Cover for the front of a warehouse robot's chassis, 300 a year. Positions are (right as seen from the nose, ahead) from midway between the drive wheels, heights from the floor.

The bumper below is 59 high, 880 wide, its nose an 800 radius about the datum. Posts 110 high stand at (±395, 250), (±395, 385) and (±296, 625). Caster brackets reach 108 at (±334, 520). A lift carriage, 549 wide, from 62 to 680 ahead, sinks to 89, and a bay in its back, 430 wide narrowing to 190 at 205 ahead, passes round the camera; a tread plate under it, 442 wide, from 312 to 700 ahead, is 80 high. Behind that plate, frame webs 79 high stand up to 210 apart. A housing 420 wide stands 52 ahead. Wheel covers begin 292 out, from 215 ahead backward.

Through it come a 52 mm scanner at (-352, 648), a 22 mm stop button at (352, 642), 22 mm buttons at (-342, 395) and (-338, 345), and a 60 x 28 camera at (0, 102). Two wired lamps sit on the nose, 72 to 85 high. People lean on it.

It is a shallow tray about 860 mm wide, and 300 a year won't pay for an injection tool that size. So it is vacuum-formed ABS with a 3 mm skin, its openings routed afterwards, then painted.

Heights follow from what lies beneath. The deck's top is at 113, so its underside rests on the posts and clears the caster brackets by 2 mm. In the middle it sinks to a pit with its floor at 83. That leaves 6 mm under the carriage. From 312 ahead to the nose it lies on the tread plate, which takes a foot or a dropped tote. Behind the plate it does not bear a foot: 800 N on a strip 210 mm long and wide, held at both ends, gives 800 x 210 / 8 / (210 x 3² / 6) = 67 MPa, and ABS yields at about 40. That part of the floor must be marked "No step", and a tote dropped there may crack it. The pit is 558 wide, 4.5 mm a side more than the carriage.

For release, the pit's sides lean 18 degrees and the skirt 5, with rounded edges. The skirt ends at 60, just over the bumper. The scanner gets a 56 mm hole, the camera 66 x 36, and the lamps' plugs 8 mm each.

CAD program (CadQuery, mm):

```python
"""Deck cover. The origin lies on the floor midway between the drive wheels; x points right as seen from the nose, and ahead is -y."""

import math
import cadquery as cq

END_R, HALF_W, CORNER_R = 800, 440, 92  # plan over the bumpers
SKIN = 3
SKIRT_Z = 60
SKIRT_IN = 10
DECK_Z = 113
WELL_Z = 95
WELL_X = 236
WELL_LIP = 272
PIT_Z, PIT_X, PIT_NOSE, PIT_R, PIT_DRAFT = 83, 279, -696, 180, 18  # the carriage sinks into this pit
DECK_SLOTS, DECK_SLOT_X, DECK_SLOT_W, PANEL_HOLE, SCANNER_HOLE = [(130, -150), (168, -360)], 254, 20, 22.4, 56
SHROUD_X = 295
SHROUD_FRONT = -215
PANEL_T = 1.5
NOSE_Y = -52
DEPTH_CAMERA = (60, 28, 50)
CLEAR = {3: 3.4, 4: 4.5, 5: 5.5, 6: 6.6, 8: 9, 10: 11, 12: 13.5}
SIDES = (1, -1)


def about_v(half):
    """Half an outline and its mirror image in the second axis."""
    return [*half, *((-u, v) for u, v in reversed(half))]


DECK_POSTS = about_v([(395, -250), (395, -385), (296, -625)])
STOP_AT, BUTTONS_AT = (352, -642), [(-342, -395), (-338, -345)]
FRONT_SCANNER = (-352, -648)
DEPTH_AT = (0, -102)
LAMP_ANGLE = 11
STRIP_Z = (72, 85)


def outline(corners):
    """A closed sketch through (u, v) corners."""
    return cq.Sketch().polygon([*corners, corners[0]])


def block(x0, x1, y0, y1, z0, z1):
    centre = ((x0 + x1) / 2, (y0 + y1) / 2, (z0 + z1) / 2)
    return cq.Workplane("XY", origin=centre).box(abs(x1 - x0), abs(y1 - y0), abs(z1 - z0))


def bore(d, spots):
    """Cylinders that open the deck at the spots, from the well's level up."""
    return cq.Workplane("XY", origin=(0, 0, WELL_Z)).pushPoints(spots).circle(d / 2).extrude(200 - WELL_Z)


def plan(by):
    """The chassis seen from above, so far inside the bumpers' outside."""
    return (
        cq.Sketch()
        .circle(END_R - by)
        .rect(2 * (HALF_W - by), 3 * END_R, mode="i")
        .vertices()
        .fillet(CORNER_R - by)
        .reset()
    )


def shared_edges(faces, others):
    """The edges where faces of one group meet those of the other."""
    borders = [e for f in others for e in f.Edges()]
    return [e for f in faces for e in f.Edges() if any(e.isSame(b) for b in borders)]


def pit_form(wall):
    """The hollow that takes the carriage's pan, or that and the skin round it."""
    out = wall * math.tan(math.radians(45 - PIT_DRAFT / 2))
    pan = (
        outline(about_v([(PIT_X + out, PIT_NOSE - out), (PIT_X + out, 100)]))
        .vertices("<Y")
        .fillet(PIT_R + out)
        .reset()
    )
    return (
        cq.Workplane("XY", origin=(0, 0, PIT_Z - wall))
        .placeSketch(pan)
        .extrude(50, taper=-PIT_DRAFT)
        .faces("<Z")
        .edges()
        .fillet(5 + wall)
    )


def deck_form(wall):
    """The front deck as a solid, or the room under its skin."""
    top, well, lean = DECK_Z - wall, WELL_Z - wall, wall / 6
    nose = (
        outline([(-600, top + 20), (-600, top), (-672, top), (-800, top - 15), (-800, top + 20)])
        .vertices(cq.selectors.NearestToPointSelector((-672, top, 0)))
        .fillet(200 - wall)
        .reset()
    )
    trough = (
        outline(about_v([(WELL_X + lean, well), (2 * WELL_LIP - WELL_X + lean, 2 * top - well)]))
        .vertices("<Y")
        .fillet(20 + wall)
        .reset()
    )
    form = (
        cq.Workplane("XY", origin=(0, 0, SKIRT_Z - 12))
        .placeSketch(plan(SKIRT_IN + wall - 1))
        .extrude(top - SKIRT_Z + 12, taper=5)
        .cut(cq.Workplane("YZ", origin=(-500, 0, 0)).placeSketch(nose).extrude(1000))
        .cut(cq.Workplane("XZ", origin=(0, 850, 0)).placeSketch(trough).extrude(1700))
        .cut(block(-500, 500, NOSE_Y + 50, 900, 0, 200))
    )

    faces = form.faces().vals()
    skirt = [f for f in faces if 0.01 < f.normalAt().z < 0.5]
    upper = [f for f in faces if f.normalAt().z > 0.5]
    form = form.newObject(shared_edges(upper, skirt)).fillet(7 - 0.8 * wall)

    form = form.cut(pit_form(wall))
    faces = form.faces().vals()
    sides = [f for f in faces if abs(f.normalAt().z - math.sin(math.radians(PIT_DRAFT))) < 0.001]
    upper = [f for f in faces if f.normalAt().z > 0.8 and f.Center().z > well - 1]
    return form.newObject(shared_edges(upper, sides)).fillet(5 - wall)


def depth_camera_hole():
    (x, y), w, d = DEPTH_AT, DEPTH_CAMERA[0] / 2 + 3, DEPTH_CAMERA[1] / 2 + 4
    return block(x - w, x + w, y - d, y + d, 0, 200).edges("|Z").fillet(7)


def deck_notch(s):
    return block(s * (SHROUD_X - SKIN - 1), s * 480, SHROUD_FRONT - 1, NOSE_Y + 20, 0, 200).edges("|Z").fillet(7)


part = deck_form(0).cut(deck_form(SKIN))
part = part.intersect(block(-500, 500, -900, NOSE_Y + PANEL_T, SKIRT_Z, 200))
for s in SIDES:
    part = part.cut(deck_notch(s))
for length, y in DECK_SLOTS:  # vents along the sides of the pit
    part = part.cut(
        cq.Workplane("XY")
        .pushPoints([(DECK_SLOT_X, y), (-DECK_SLOT_X, y)])
        .slot2D(length, DECK_SLOT_W, 90)
        .extrude(200)
    )
part = part.cut(bore(PANEL_HOLE, [STOP_AT, *BUTTONS_AT]))  # IEC 60947 22 mm panel holes
part = part.cut(bore(SCANNER_HOLE, [FRONT_SCANNER]))
part = part.cut(depth_camera_hole())
part = part.cut(bore(CLEAR[5], DECK_POSTS))
for s in SIDES:  # for the lamp strips' plugs
    part = part.cut(
        cq.Workplane("XZ", origin=(0, 30 - END_R, sum(STRIP_Z) / 2))
        .circle(8 / 2)
        .extrude(30)
        .rotate((0, 0, 0), (0, 0, 1), s * LAMP_ANGLE)
    )

result = part
```
